This piece holds the root of a soft hanging arm and ties it to a rail. The datum is the arm's axis at the holder's underside, with z up and x pointing away from the rail. Angles run anticlockwise from x, seen from above.

The arm ends in a round plug, 9 mm high: 40.8 mm across up to z = 2, 43 mm up to z = 6.5, then tapering to 41 mm. It has a keyway 5.6 mm wide and 5.3 mm deep at 225°. Three 15 mm flanges lie on it from z = 9 to 11, on a radius of 11.26 mm at 45°, 165° and 285°. They could slide outward and must be kept in. Hoses rise from them, and a 3.3 mm lead passes at radius 17 mm, 105°.

The rail's end is 30 mm square, at x = -69, centred on z = 5.5, with M4 threads on a 21 mm square.

Loads are 50 N down and 0.70 N m of twist. The arm must come out downward with hand tools. Twelve a year.

A collar that can open is the simplest way to release the plug downward. I make collar, rod and foot as one solid PETG print.

The 43 mm bore has a 0.8 mm ledge below, which carries the plug, and a 38 mm lip from z = 9.4. The flanges reach a radius of 18.8 mm, so the lip's 19 mm keeps them in. A 2.4 mm slit between two lugs lets the collar spring over the plug. A cable tie round the lugs then closes it, taking up as much as 2.4 / π = 0.76 mm of diameter.

The 5 mm key sees 0.70 N m / 19 mm = 37 N.

The rod is 12 mm across with flats at 11 mm. Near the foot the pull gives 50 N x 62 mm / 166 mm³ = 19 MPa, so it is printed lying, with the layers along the stress. Its roots have 2 mm radii.

CAD program (build123d, mm):

```python
"""Bracket. Foot, rod and slit collar in one piece. A tie round the two lugs draws the collar shut.

The collar hardly opens at the rod. To take the arm out: cut the tie, spread the lugs by 8, push the insert (the arm's plug) 1 toward them, and lower it."""

import math
from build123d import *

CLOCK = -15  # the plug's turn in the collar
EDGE = 0.4
LEAD_IN = 0.6
COLLAR_D, COLLAR_BORE, COLLAR_H = 48, 43, 11
LEDGE_BORE, LEDGE_H, LIP, LIP_PLAY = 41.4, 2, 2.5, 0.4  # the insert lies in a groove between ledge and square lip
LEDGE_RAMP = (0.8, 1.6)
LUG_X = 41
LUG_W, SLIT_W = 8.4, 2.4  # the slit takes up 0.75 of diameter
ROD_D, ROOT_R = 12, 2
PIP_X, PIP_D, PIP_H, PIP_R = -47, 4, 2, 1
FOOT_X, FOOT_T, FOOT_SIZE, FOOT_PITCH, FOOT_R = -64, 5, 30, 21, 1.5
INSERT_H = 9
KEY_W, KEY_L, KEY_ANGLE = 5, 5, 240  # between two flanges, and too wide for the notch in the plug that holds the lead
M4_CLEAR = 4.5
FROM_BASE = (Align.CENTER, Align.CENTER, Align.MIN)


def polar(r, angle):
    return r * math.cos(math.radians(angle)), r * math.sin(math.radians(angle))


def half_section(corners):
    """The sketch of a round piece from its (radius, z) corners."""
    with BuildSketch(Plane.XZ, mode=Mode.PRIVATE) as section:
        Polygon(*corners, align=None)
    return section.sketch


rod_axis = Plane.YZ.offset(FOOT_X).shift_origin((FOOT_X, 0, COLLAR_H / 2))
with BuildPart() as bracket:
    with BuildSketch() as collar:
        Circle(COLLAR_D / 2)
        Rectangle(LUG_X, LUG_W, align=(Align.MIN, Align.CENTER))
        fillet(collar.vertices().group_by(Axis.X)[-2], ROOT_R)
    extrude(amount=COLLAR_H)
    with BuildSketch(rod_axis):
        Circle(ROD_D / 2)
        Rectangle(ROD_D, COLLAR_H, mode=Mode.INTERSECT)  # flats, flush with the collar
    extrude(amount=-FOOT_X - LEDGE_BORE / 2)
    fillet(bracket.edges().filter_by(GeomType.BSPLINE), ROOT_R)
    with BuildSketch(rod_axis):
        RectangleRounded(FOOT_SIZE, FOOT_SIZE, FOOT_R)
        with GridLocations(FOOT_PITCH, FOOT_PITCH, 2, 2):
            Circle(M4_CLEAR / 2, mode=Mode.SUBTRACT)
    extrude(amount=-FOOT_T)
    fillet(bracket.faces().filter_by(Axis.X).sort_by(Axis.X)[1].inner_wires().sort_by(SortBy.LENGTH)[-1].edges(), ROOT_R)
    with Locations((PIP_X, 0, COLLAR_H)):
        Cylinder(PIP_D / 2, PIP_H, align=FROM_BASE)
    fillet(bracket.edges().filter_by_position(Axis.Z, COLLAR_H + PIP_H / 2, COLLAR_H + PIP_H + EDGE).filter_by(GeomType.CIRCLE).filter_by(Plane.XY), PIP_R)
    # the insert's seat, from below: a lead-in, the ledge that carries the arm, the bore, and the lip that stops it and shuts the flanges in
    bore, ledge, lip = COLLAR_BORE / 2, LEDGE_BORE / 2, INSERT_H + LIP_PLAY
    seat = [(ledge + LEDGE_RAMP[0], 0), (ledge, LEDGE_RAMP[1]), (ledge, LEDGE_H), (bore, LEDGE_H), (bore, lip), (bore - LIP, lip), (bore - LIP, COLLAR_H)]
    revolve(half_section([(0, 0), *seat, (0, COLLAR_H)]), Axis.Z, mode=Mode.SUBTRACT)
    # the key takes the twist and sets the way that the arm bends
    with BuildSketch(Plane((0, 0, 0), (*polar(1, KEY_ANGLE + CLOCK + 90), 0), (*polar(1, KEY_ANGLE + CLOCK), 0)).offset(bore - KEY_L)) as key:
        Rectangle(KEY_W, COLLAR_H, align=(Align.CENTER, Align.MIN))
        chamfer(key.vertices().group_by(Axis.Y)[0], LEAD_IN)
    extrude(amount=KEY_L + LEDGE_RAMP[0])
    with BuildSketch():
        Rectangle(LUG_X, SLIT_W, align=(Align.MIN, Align.CENTER))
    extrude(amount=COLLAR_H, mode=Mode.SUBTRACT)

result = bracket.part
```
